Outlet tube on the side of a refrigerant tap; hoses or a screw-on fitting attach to it. Datum: the flat of the tap's brass body.

- Body: round socket 8.5 mm wide and 3.8 mm deep, with a 3 mm gas port in its floor. The joint is permanent, gas-tight, and holds torque both ways.
- Fittings: female 1/2-16 ACME, right hand. Their mouth lies 13.1 mm from the datum, and their flat rubber gasket (4.5 mm hole) is pressed at 21 mm.
- Load: a hose pulls sideways with 100 N, 23 mm beyond the gasket.
- Gas at 15 bar, -20 to 55 °C.
- Yearly need: 50,000, at low cost.

A permanent joint that must hold torque both ways and seal points to silver brazing. The nipple is C360 brass, turned from round bar.

The foot is 8.4 mm, which leaves 0.1 mm of play for filler in the socket, and its end is chamfered. The same diameter runs on as a plain neck for 10 mm outside the body, with no groove to start a crack. The hose pull acts 44 mm from the flat: 4,400 N mm / 57 mm³ = 77 MPa. Brazing anneals the brass to a yield of about 125 MPa, so the neck holds, but it starts to twist at about 8 N m. The braze itself needs a test.

The ACME thread runs from 10 to 21 mm. Its end is a flat nose, 10.55 mm across, that presses the gasket.

The bore is 3 mm through the neck, to match the port and keep the wall thick. It opens to 4.8 mm under the larger thread.

CAD program (FreeCAD, mm):

```python
"""Nipple."""

import math

import FreeCAD as App
import Part
from FreeCAD import Vector

ACME_PITCH, ACME_ANGLE, ACME_FLAT = 25.4 / 16, 29, 0.58
ACME_D, ACME_ROOT = 12.7, 10.85
FLARE_BORE = 4.8
EDGE, DEBURR = 0.3, 0.2  # broken edges, outside and at holes
DRILL_POINT = 140
ADAPTER_DEPTH = 9.5
GASKET_T = 2
GASKET_SQUEEZE = 0.4
PORT_D, PORT_DEPTH, PORT_BORE, BRAZE_PLAY = 8.5, 3.8, 3, 0.1  # flat-bottomed socket in which the nipple is brazed
NIPPLE_D, NIPPLE_NECK_L = PORT_D - BRAZE_PLAY, 10
NIPPLE_L, NIPPLE_STEP = 21, 11
ADAPTER_TURN = 22


def rise(d0, d1, angle=90):
    """Length of a cone of that included angle between two diameters."""
    return abs(d1 - d0) / 2 / math.tan(math.radians(angle / 2))


NOSE_Z = ADAPTER_DEPTH - GASKET_T + GASKET_SQUEEZE  # how far the nipple enters the adapter
ADAPTER_Z = NIPPLE_L - NOSE_Z
ACME_END_D = ACME_ROOT - EDGE
NIPPLE_FOOT = [(NIPPLE_D - 2 * EDGE, -PORT_DEPTH), (NIPPLE_D, EDGE - PORT_DEPTH), (NIPPLE_D, NIPPLE_NECK_L),
               (ACME_END_D, NIPPLE_NECK_L), (ACME_D, NIPPLE_NECK_L + rise(ACME_END_D, ACME_D, 120))]
NIPPLE_NOSE = [(ACME_D, NIPPLE_L - rise(ACME_END_D, ACME_D)), (ACME_END_D, NIPPLE_L)]
NIPPLE_BORE = [(PORT_BORE, -PORT_DEPTH), (PORT_BORE, NIPPLE_STEP - rise(PORT_BORE, FLARE_BORE, DRILL_POINT)),
               (FLARE_BORE, NIPPLE_STEP), (FLARE_BORE, NIPPLE_L - DEBURR), (FLARE_BORE + 2 * DEBURR, NIPPLE_L)]


def half(outline):
    """The half section of a turned outline, closed along the axis."""
    points = [(0, outline[0][1]), *[(d / 2, z) for d, z in outline], (0, outline[-1][1])]
    return Part.Face(Part.makePolygon([Vector(x, 0, z) for x, z in points + points[:1]]))


def thread_turns(root_d, crest_d, pitch, flat, angle, start, end):
    """The groove of a right-hand thread, turn by turn from the height start to past end."""
    mouth_d = crest_d + math.copysign(0.1, crest_d - root_d)
    mouth = flat + abs(mouth_d - root_d) * math.tan(math.radians(angle / 2))
    helix = Part.makeHelix(pitch, pitch, root_d / 2)
    points = [(root_d / 2, -flat / 2), (mouth_d / 2, -mouth / 2), (mouth_d / 2, mouth / 2), (root_d / 2, flat / 2)]
    profile = Part.makePolygon([Vector(x, 0, z) for x, z in points + points[:1]])
    turn = Part.Wire(helix.Edges).makePipeShell([profile], True, True)
    return [turn.translated(Vector(0, 0, start + i * pitch)) for i in range(math.ceil((end - start) / pitch))]


start = ADAPTER_Z - (3.5 + ADAPTER_TURN / 360) * ACME_PITCH  # its ridges lie in the adapter's grooves
nipple = half(NIPPLE_FOOT + NIPPLE_NOSE).revolve(Vector(0, 0, 0), Vector(0, 0, 1), 360)
nipple = nipple.cut(half(NIPPLE_BORE).revolve(Vector(0, 0, 0), Vector(0, 0, 1), 360))
for turn in thread_turns(ACME_ROOT, ACME_D, ACME_PITCH, ACME_FLAT, ACME_ANGLE, start, NIPPLE_L + ACME_FLAT):
    nipple = nipple.cut(turn)

result = nipple
Part.show(result)
```
